- Seals a screw plug in a drinking bottle's mouth against 0.5 bar, also upside down.
- Depths are below the bottle's rim with the plug shut. The plug has a groove with a 36 mm floor from 0 to 5.8 mm, under a flange. The seal must pass over a 39 mm thread to reach it.
- The mouth is 42.4 mm in bore down to 2.5 mm. A cone at 30° from the axis then narrows it to 40 mm at 4.6 mm depth.
- The flange stops on the rim, so the squeeze is set by the sizes alone; 15 to 30% is wanted.
- It slides into the mouth with a 4 mm pitch and must not drag before the cone.
- Food contact, 0 to 100 °C, removed for washing.
- 100,000 a year.

Boiling water, food contact and stretching over a thread call for silicone, about 50 Shore A. The ring is compression moulded.

Its bore is 35.2 mm, so it sits 2% stretched on the groove's floor and stays there. Passing the thread stretches it by 11%, which silicone takes easily.

The section is 2.8 mm wide and 5 mm high. Fitted, the ring is about 41.5 mm across and enters the mouth with 0.4 mm to spare a side. Only its lower outer corner meets the cone, which presses in 0.5 mm, or 18%. The 0.8 mm of free height in the groove gives the rubber somewhere to go.

All corners are rounded by 1 mm. The ring can therefore go back either way up after washing. The mould parts at mid-height, so any flash lies 2.5 mm deep both ways, clear of the sealing band, which starts at about 3.2 mm.

The squeeze depends on the section: 0.2 mm undersize both ways leaves about 8%. The first batches should be measured.

CAD program (OpenSCAD, mm):

```openscad
// Gasket.

$fn = 96;

core_r = 18;
// it passes the mouth's bore freely, and bears on the conical seat
gasket_w = 2.8;
gasket_h = 5;
gasket_edge = 1;
stretch = 0.4;  // the gasket is drawn free: its bore lies so far inside its groove's floor

inner_r = core_r - stretch;

module gasket() {
    rotate_extrude()
        translate([inner_r, -gasket_h])
            offset(r = gasket_edge)
                offset(delta = -gasket_edge)
                    square([gasket_w, gasket_h]);
}

gasket();
```
